This is the base of a lifting fork that stands on the floor under a pallet. X runs along the fork, heights are from the floor. Two scissors stand on 25 mm pins at X 300 and -610, 37 mm high, in blocks that fill 71 to 87 mm from the middle. Their moving feet have 52 mm rollers on the same height, which run on this base. Floor rollers, 50 x 30 mm, sit at X 372 and -680, 57 mm off the middle, on 12 mm axles. A bearing block takes four M6 screws at X 372 ± 17, ± 26 mm across. A gear of 52 mm turns on the middle at X 399 to 417, 37 mm high. A sensor needs two M3 threads at X -740, ± 14. A motor tower stands on the rear end, up to X 590. The slot is 224 mm wide; the closed top comes down to 64 mm, and at the tip, X -760, to about 44. One fork carries 10.8 kN. Each scissor then also pushes its fixed pins outward along X, with 39 kN as the load leaves the floor and with less as it rises. 400 a year.

The base is a beam between floor rollers 1,052 mm apart, and it has almost no height. A U of 5 mm S355, bent from one laser-cut blank, uses what there is: its floor is the track for the scissors' feet, and its sides stiffen it and hold the pins.

The feet's rollers put the floor's upper face at 37 - 26 = 11 mm, so the underside clears the ground by 6. The pin blocks put the sides' inner faces at 87 mm, which makes the channel 184 mm wide. The sides rise to 55 mm, below the closed top, and slope down to 41 at the tip.

The scissors' four feet bend it with about 1.1 kN m. The section modulus is about 6,500 mm³, hence 170 MPa from the feet alone. The thrust on the pins pulls the channel 21 mm above its neutral axis and bends it back: as the load leaves the floor, 39 kN take off about 150 MPa. Further up the thrust falls faster than the bending, and at most about 120 MPa are left.

The floor has openings for the four rollers and under the gear, whose teeth reach exactly down to the channel floor's upper face. The block's screws are countersunk from below. Pin and axle holes are reamed in line after the blocks are welded in, because welding moves them.

The model, in build123d:

```python
"""Fork channel."""

import math
from build123d import *

UP = (0, 0, 1)
DOWN = (0, 0, -1)
SIDES = (1, -1)
CLEAR = {3: 3.4, 4: 4.5, 5: 5.5, 6: 6.6, 8: 9, 10: 11}
LEAD_IN = 0.6
FORK_W = 184
FORK_TIP = -760
TIP_ANGLE = 20
TIP_T = 6
TIP_TOP = 41
BASE_T, BASE_BEND, BASE_LOW, BASE_TOP, BASE_X0, BASE_X1 = 5, 7.5, 6, 55, FORK_TIP + TIP_T, 600
BASE_FLOOR = BASE_LOW + BASE_T
SCREW_Z = 37
PIN_D = 25
PIVOTS_X = {1: 300, -1: -610}  # fixed pivots of the heel's and the tip's scissor
PIN_SINK = 1.5
BLOCK_X = 372
AXLES_X = {1: BLOCK_X, -1: -680}  # the floor rollers' axles, at the heel and at the tip
BLOCK_SCREWS = [(sx * 17, sy * 26) for sx in SIDES for sy in SIDES]
ROLLER_D = 50
ROLLER_W = 30
ROLLER_Y = 57
AXLE_D = 12
GEAR_W = 18
GEAR_X = 399
PHOTOCELL_X = -740
SENSOR_SCREW = 14
LOW = (Align.CENTER, Align.CENTER, Align.MIN)


def at(x, y, z, axis=UP, x_dir=None):
    """A place whose Z lies along axis."""
    return Plane((x, y, z), x_dir=x_dir, z_dir=axis).location


def area(u0, u1, v0, v1, radius=0, mode=Mode.ADD):
    """A rectangle between limits, in the open sketch."""
    with Locations(((u0 + u1) / 2, (v0 + v1) / 2)):
        if radius:
            RectangleRounded(abs(u1 - u0), abs(v1 - v0), radius, mode=mode)
        else:
            Rectangle(abs(u1 - u0), abs(v1 - v0), mode=mode)


def drill(spots, way, d, depth, point=False):
    """Holes from spots along way, in the open part; a blind one ends in the drill's point."""
    with Locations(*[at(*spot, way) for spot in spots]):
        Cylinder(d / 2, depth, align=LOW, mode=Mode.SUBTRACT)
        if point:
            with Locations((0, 0, depth)):
                Cone(d / 2, 0, d / 2 / math.tan(math.radians(59)), align=LOW, mode=Mode.SUBTRACT)


def lead_in(spots, way, d, size=LEAD_IN):
    """Chamfers the mouths of bores."""
    with Locations(*[at(*spot, way) for spot in spots]):
        Cone(d / 2 + size, d / 2 - size, 2 * size, align=LOW, mode=Mode.SUBTRACT)


def countersink(spots, way, d, depth):
    """Holes for ISO 10642 screws."""
    drill(spots, way, CLEAR[d], depth)
    with Locations(*[at(*spot, way) for spot in spots]):
        Cone(1.12 * d, 0, 1.12 * d, align=LOW, mode=Mode.SUBTRACT)


def nearest(sketch, *spots):
    """The sketch's corners that lie at these spots."""
    return [sketch.vertices().sort_by_distance((*spot, 0))[0] for spot in spots]


def bent(path, t, radius):
    """Section of a sheet of thickness t whose middle follows path, with that inside radius at each bend."""
    points = [Vector(*p) for p in path]
    ways = [(b - a).normalized() for a, b in zip(points, points[1:])]
    normals = [Vector(-w.Y, w.X) for w in ways]
    mitres = [normals[0], *((a + b) / (1 + a.dot(b)) for a, b in zip(normals, normals[1:])), normals[-1]]
    left, right = ([tuple(p + m * (s * t / 2))[:2] for p, m in zip(points, mitres)] for s in SIDES)
    with BuildSketch() as section:
        Polygon(*right, *reversed(left), align=None)
        for k, (a, b) in enumerate(zip(ways, ways[1:]), 1):
            inside, outside = (left, right) if a.cross(b).Z > 0 else (right, left)
            fillet(nearest(section, outside[k]), radius + t)
            fillet(nearest(section, inside[k]), radius)
    return section.sketch


y, floor = (FORK_W - BASE_T) / 2, BASE_LOW + BASE_T / 2
with BuildPart() as channel:
    extrude(Plane.YZ.offset(BASE_X0) * bent([(-y, BASE_TOP), (-y, floor), (y, floor), (y, BASE_TOP)], BASE_T, BASE_BEND), amount=BASE_X1 - BASE_X0)
    with BuildSketch(Plane.XY.offset(BASE_LOW)):
        with Locations(*[(x, s * ROLLER_Y) for x in AXLES_X.values() for s in SIDES]):
            RectangleRounded(ROLLER_D + 2, ROLLER_W + 2, 2)
        area(GEAR_X - 2, GEAR_X + GEAR_W + 4, -16, 16, 3)  # under the gear
    extrude(amount=BASE_T, mode=Mode.SUBTRACT)
    with BuildSketch(Plane.XZ):  # the flanges fall away under the nose
        Polygon((BASE_X0, TIP_TOP), (BASE_X0 + (BASE_TOP - TIP_TOP) / math.tan(math.radians(TIP_ANGLE)), BASE_TOP), (BASE_X0, BASE_TOP), align=None)
    extrude(amount=FORK_W, both=True, mode=Mode.SUBTRACT)
    countersink([(BLOCK_X + dx, dy, BASE_LOW) for dx, dy in BLOCK_SCREWS], UP, 6, BASE_T)
    drill([(PHOTOCELL_X, s * SENSOR_SCREW, BASE_FLOOR) for s in SIDES], DOWN, 3, BASE_T)
    for s in SIDES:
        drill([(x, s * FORK_W / 2, SCREW_Z) for x in PIVOTS_X.values()], (0, -s, 0), PIN_D, BASE_T)
        lead_in([(x, s * FORK_W / 2, SCREW_Z) for x in PIVOTS_X.values()], (0, -s, 0), PIN_D, PIN_SINK)
        drill([(x, s * FORK_W / 2, ROLLER_D / 2) for x in AXLES_X.values()], (0, -s, 0), AXLE_D + 0.03, BASE_T)

result = channel.part
```
